Four cables, two of Ø4.8 and two of Ø4, pass through the middle of a robot's forearm reducer, whose hollow input shaft (bore Ø21) spins at 2,960 rpm round them; this lining keeps them off it and holds the reducer's grease back. Measured from the output face toward the motor, the slowly turning output flange has a Ø26.2 recess 2 deep, then a Ø21 H7 bore to 12; the spinning shaft follows, and the pulley on it ends at 75. On the other side, parts fixed to the flange cover the recess and leave a Ø19 hole 9 mm long. Cable connectors of 10 x 8 mm must be drawn through one after the other, past a stock slit nylon bush of 1 mm wall in each end; 300 a year.

It must turn with the output and touch nothing that spins, so I fix it in the output flange alone. A neck of Ø21.04 presses into the Ø21 bore and seals it against grease. A collar of Ø26 x 2 fills the recess, where the covering parts trap it.

The tail is Ø18, which leaves 1.5 mm all round to the spinning shaft, and ends 0.5 past the pulley. The nose, also Ø18, reaches 11 mm the other way, 2 beyond the Ø19 hole. No cable can touch an edge.

The connectors measure 12.8 across corners. A Ø16 bore less two bush walls leaves 14. That passes only the first: pushed to one side, a connector leaves 3.9 beside it, too little for even a Ø4 cable. So the slit bushes must go in last, round the cables, while both ends can still be reached. The bare bore leaves 6.2 beside a connector, which takes the other three cables if a Ø4.8 one is drawn last.

That makes a wall of 1 mm over a length of 86.5, turned, drilled and reamed from 6061 bar. Anodising hardens the surface, but the neck stays bare to keep its fit. Pressing takes an estimated 3.4 kN, so it goes into the bare flange before the reducer is assembled.

The part in CadQuery (millimetres):

```python
"""Cable sleeve 4."""

import cadquery as cq

OUTPUT4_Z = 40
BEARING_Z = 43
CABLE_WAY = 19
PULLEY_HUB = 8
PULLEY_Z = -43
SHAFT_FLOOR = BEARING_Z + 6
SLEEVE_COLLAR, SLEEVE_FIT = 2, 0.04  # s6 in an H7 bore
REDUCER4_NECK = 21  # the hollow input shaft's bore
REDUCER4_DEEP = 10  # of the thread that takes the output bolts

SLEEVE4_Z, SLEEVE4_BORE = (PULLEY_Z + PULLEY_HUB - 0.5, SHAFT_FLOOR + 2), 16  # its ends keep the cables off the pulley and the parts fixed to the output flange


def sleeve(neck, deep, d, bore, length, nose):
    """Lines a hollow reducer for the cables; its neck is pressed into the output flange, which also keeps the grease in."""
    tube = (
        cq.Workplane("XY", origin=(0, 0, -nose))
        .circle(d / 2)
        .extrude(nose + length)
        .faces("<Z or >Z")
        .edges()
        .chamfer(0.3)
    )
    collar = (
        cq.Workplane("XY")
        .circle((neck + 5) / 2)
        .extrude(SLEEVE_COLLAR)
        .faces("<Z or >Z")
        .edges()
        .chamfer(0.3)
    )
    press = (
        cq.Workplane("XY", origin=(0, 0, SLEEVE_COLLAR))
        .circle((neck + SLEEVE_FIT) / 2)
        .extrude(deep + 1 - SLEEVE_COLLAR)
        .faces(">Z")
        .edges()
        .chamfer(0.3)
    )
    return (
        tube.union(collar)
        .union(press)
        .faces(">Z")
        .workplane(origin=(0, 0, 0))
        .hole(bore)
        .faces("<Z or >Z")
        .edges(cq.selectors.RadiusNthSelector(0))
        .chamfer(0.4)
    )


result = sleeve(
    REDUCER4_NECK,
    REDUCER4_DEEP,
    CABLE_WAY - 1,
    SLEEVE4_BORE,
    OUTPUT4_Z - SLEEVE4_Z[0],
    SLEEVE4_Z[1] - OUTPUT4_Z,
)
```
